This block holds the two 80 mm disc knives of a hand-pushed slitter and lets the cut sheet pass; the datum is the point in the sheet and the cut plane midway between the knives' axes, and the sheet enters from the left. The upper knife is ahead of the cut plane and the lower one behind it, 12 mm thick, on M10 screws 39.5 mm above and below, their bearings starting 2.03 mm from the plane on 2.53 mm stacks of spacer and shim; the carriage bears 84 mm up and 13 mm behind, with M6 screws 30 mm left and 60 mm right, 7 mm behind, and the handle's foot 13 mm ahead, with an M6 screw 100 mm right and 68 mm up. The kept sheet runs on level behind, the offcut must be led down in front, a folding leaf begins 17 mm behind, and 0.7 mm steel parts the knives with about 210 N; 2,000 a year, for outdoor use.

The sheet divides inside the block, yet the metal above and below it must stay one piece. Behind the cut plane a level passage 6 mm high takes the kept sheet. In front, a chute 10 mm high drops at 17 degrees. From about 36 mm right of the axes the two have parted, and the metal between them, 24 mm high at the right edge, joins the upper and lower halves.

Each knife has an 82 mm pocket, open to the left and partly at the block's top or bottom, and elsewhere 1 mm clear of the disc's edge. The pocket's floor lies 0.5 mm past the cut plane, where the spacer stack needs it, and leaves 12.5 mm of metal to carry the screw. The mouth narrows from 22 to 12 mm, so wavy sheet finds its way in.

The block is milled from 26 mm 6061 plate. Pockets and passages open to the two faces, so two set-ups reach them, and 2,000 a year need no die. The screw holes in the top are tapped in a jig.

The model, in CadQuery:

```python
"""Knife block. The sheet that stays runs through the straight passage behind, the offcut down the chute in front.

x runs to the right and z up, both from the datum; y runs to the rear, and its zero lies 50 mm behind the cut plane.
"""

import cadquery as cq
from math import cos, radians, sin

M6 = 6
M10 = 10
CUT_Y = -50  # the cut plane
BLOCK_LEFT, BLOCK_RIGHT, BLOCK_CORNER = -44, 114, 4
BLOCK_TOP, BLOCK_BOTTOM, BLOCK_THICK = 84, -80, 26
BLOCK_FRONT, BLOCK_REAR = CUT_Y - BLOCK_THICK / 2, CUT_Y + BLOCK_THICK / 2
BLOCK_CHAMFER, BLOCK_HEEL, BLOCK_TAIL = 22, (8, BLOCK_BOTTOM), (BLOCK_RIGHT, -44)
MOUTH, MOUTH_END = 12, 10
MOUTH_FLARE, MOUTH_LEAD = 5, 20
PASSAGE, CHUTE, CHUTE_SLOPE = 6, 10, 17
CHUTE_LIP = (18, 2.5)  # the chute's roof starts above the offcut, and leads it down
POCKET_D, POCKET_PAST, POCKET_OPEN = 82, 0.5, (0, 28)
BLOCK_SCREW_X, BLOCK_SCREW_Y, BLOCK_HOLE_DEPTH = (-30, 60), CUT_Y + 7, 18
KNIFE_D = 80
KNIFE_OVERLAP = 1
KNIFE_Z = (KNIFE_D - KNIFE_OVERLAP) / 2
GRAB_X = 100
GRAB_FRONT_SCREW_Z = 68


def step(start, angle, along, aside=0):
    """The point that lies so far along a slanted line, and so far to its left."""
    c, s = cos(radians(angle)), sin(radians(angle))
    return start[0] + along * c - aside * s, start[1] + along * s + aside * c


def block_blank():
    """The block's face, as (x, z), with the flared mouth that takes the sheet, at full thickness."""
    half, flare_end = MOUTH / 2, BLOCK_LEFT + MOUTH_LEAD
    mouth = [(BLOCK_LEFT, half + MOUTH_FLARE, 3), (flare_end, half), (flare_end, -half), (BLOCK_LEFT, -half - MOUTH_FLARE, 3)]
    chin = [(BLOCK_LEFT, BLOCK_BOTTOM + BLOCK_CHAMFER), (BLOCK_LEFT + BLOCK_CHAMFER, BLOCK_BOTTOM), BLOCK_HEEL, BLOCK_TAIL]
    corners = [(BLOCK_LEFT, BLOCK_TOP, 1), *mouth, *[(*corner, BLOCK_CORNER) for corner in chin], (BLOCK_RIGHT, BLOCK_TOP, 1)]
    blank = (
        cq.Workplane("XZ", origin=(0, BLOCK_REAR, 0))
        .polyline([corner[:2] for corner in corners])
        .close()
        .extrude(BLOCK_THICK)
    )
    for u, v, *radius in corners:
        if radius:
            blank = blank.edges(cq.selectors.NearestToPointSelector((u, CUT_Y, v))).fillet(radius[0])
    return (
        blank.moveTo((BLOCK_LEFT + MOUTH_END) / 2, 0)
        .slot2D(MOUTH_END - BLOCK_LEFT + MOUTH, MOUTH)
        .cutBlind(BLOCK_THICK)
    )


def pocket(side, passage, opening):
    """The room for one knife, open to the left, with the passage that leads away from it."""
    depth = side * BLOCK_THICK
    return (
        cq.Workplane("XZ", origin=(0, CUT_Y + side * POCKET_PAST, 0))
        .moveTo(0, side * KNIFE_Z)
        .circle(POCKET_D / 2)
        .extrude(depth)
        .moveTo(-POCKET_D / 2, side * KNIFE_Z)
        .rect(POCKET_D, POCKET_D)
        .extrude(depth)
        .moveTo(opening - POCKET_D / 2, side * BLOCK_TOP)
        .rect(POCKET_D, POCKET_D)
        .extrude(depth)
        .polyline(passage)
        .close()
        .extrude(depth)
    )


STRAIGHT_PASSAGE = [
    (0, -PASSAGE / 2),
    (BLOCK_RIGHT + PASSAGE, -PASSAGE / 2),
    (BLOCK_RIGHT + PASSAGE, PASSAGE / 2),
    (0, PASSAGE / 2),
]
SLOPING_PASSAGE = [
    step(CHUTE_LIP, -CHUTE_SLOPE, along, aside)
    for along, aside in ((-CHUTE, -CHUTE), (BLOCK_RIGHT, -CHUTE), (BLOCK_RIGHT, 0), (-CHUTE, 0))
]

block_screws = (
    cq.Workplane("XY", origin=(0, BLOCK_SCREW_Y, BLOCK_TOP))
    .pushPoints([(x, 0) for x in BLOCK_SCREW_X])
    .circle(M6 / 2)
    .extrude(-BLOCK_HOLE_DEPTH)
)
grab_foot_screw = (
    cq.Workplane("XZ", origin=(GRAB_X, BLOCK_FRONT, GRAB_FRONT_SCREW_Z))
    .circle(M6 / 2)
    .extrude(-BLOCK_HOLE_DEPTH)
)

result = (
    block_blank()
    .cut(pocket(1, SLOPING_PASSAGE, POCKET_OPEN[0]))
    .cut(pocket(-1, STRAIGHT_PASSAGE, POCKET_OPEN[1]))
    .pushPoints([(0, KNIFE_Z), (0, -KNIFE_Z)])
    .circle(M10 / 2)
    .cutBlind(BLOCK_THICK)
    .cut(block_screws)
    .cut(grab_foot_screw)
)
```
